We need the piece that spreads a heavy robot's load into a concrete floor; 150 a year.

Datum is the robot's turning axis at the piece's top face, x forward. The robot's base frame covers a rounded square, 682 mm each way from the axis with 320 mm corners, and a duct 384 mm wide that reaches back to x = -796. Its M24 bolts reach 40 mm below the top face at (644, ±112), (-644, ±250), (±112, 644) and (±112, -644). Two 20 mm locating pins at (0, ±640) go 30 mm deep.

The robot can tip with 135 kN m in any direction. The floor takes 15 kN of pull at each M20 bonded anchor. Anchors must be reachable with the robot in place, and everything has to stay inside a 2.2 m square. Expect hose water and boots on the edges.

The anchors decide the size. They have to stand outside the frame's skirt, and the farther out they are, the less each one pulls, so I use an octagon 2,000 mm across flats with the anchors on a smaller octagon of 1,780. With 24 of them the worst one sees about 13 kN; 16 would see 19 and fail the 15 kN limit.

S355 plate, 60 mm thick, lets the M24 holes be tapped right through and leaves 20 mm below the bolts' ends. A flat outline this thick is flame cut, then drilled, tapped and reamed through a jig, which keeps the bolt pattern true to the frame. The anchor holes are 22 mm. The pin holes stop at 30 mm. The upper edge gets a 2 mm chamfer, since boots and hands meet it, and the plate is painted. It weighs about 1,550 kg.

The part in FreeCAD (millimetres):

```python
"""Foundation plate. z = 0 is its underside; the brief's datum, the top face, is at z = 60."""

import FreeCAD as App
import Part
from FreeCAD import Vector
from math import cos, pi, radians, sin, tan


def polar(radius, angle):
    return radius * cos(radians(angle)), radius * sin(radians(angle))


def swung(spots, angle, radius=0):
    """Spots set out by a radius and then swung about the centre."""
    c, s = polar(1, angle)
    return tuple(((x + radius) * c - y * s, (x + radius) * s + y * c) for x, y in spots)


PLATE_FLATS, PLATE_T, PLATE_BREAK = 2000, 60, 2

ANCHOR_FLATS = 1780
ANCHORS = tuple(spot for k in range(8) for spot in swung([(0, ANCHOR_FLATS * tan(pi / 8) * (j / 3 - 0.5)) for j in range(3)], 45 * k, ANCHOR_FLATS / 2))
BASE_BOLTS = tuple(s for a, y in ((0, 112), (90, 112), (180, 250), (270, 112)) for s in swung(((0, -y), (0, y)), a, 644))
BASE_PINS = ((0, -640), (0, 640))


def through_hole(x, y, d):
    return Part.makeCylinder(d / 2, PLATE_T + 1, Vector(x, y, -0.5))


def reamed_hole(x, y, d, depth):
    """A blind hole from the top face, with the drill's point below its depth."""
    r = d / 2
    point = 0.6 * r
    bore = Part.makeCylinder(r, depth + 0.5, Vector(x, y, PLATE_T - depth))
    tip = Part.makeCone(0, r, point, Vector(x, y, PLATE_T - depth - point))
    return bore.fuse(tip)


corners = [Vector(*polar(PLATE_FLATS / 2 / cos(pi / 8), 45 * k + 22.5), 0) for k in range(8)]
plate = Part.Face(Part.makePolygon(corners + corners[:1])).extrude(Vector(0, 0, PLATE_T))
plate = plate.makeChamfer(PLATE_BREAK, [e for e in plate.Edges if e.CenterOfMass.z > PLATE_T - 0.01])

holes = [through_hole(x, y, 22) for x, y in ANCHORS]
holes += [through_hole(x, y, 24) for x, y in BASE_BOLTS]
holes += [reamed_hole(x, y, 20, 30) for x, y in BASE_PINS]

result = plate.cut(holes)
Part.show(result)
```
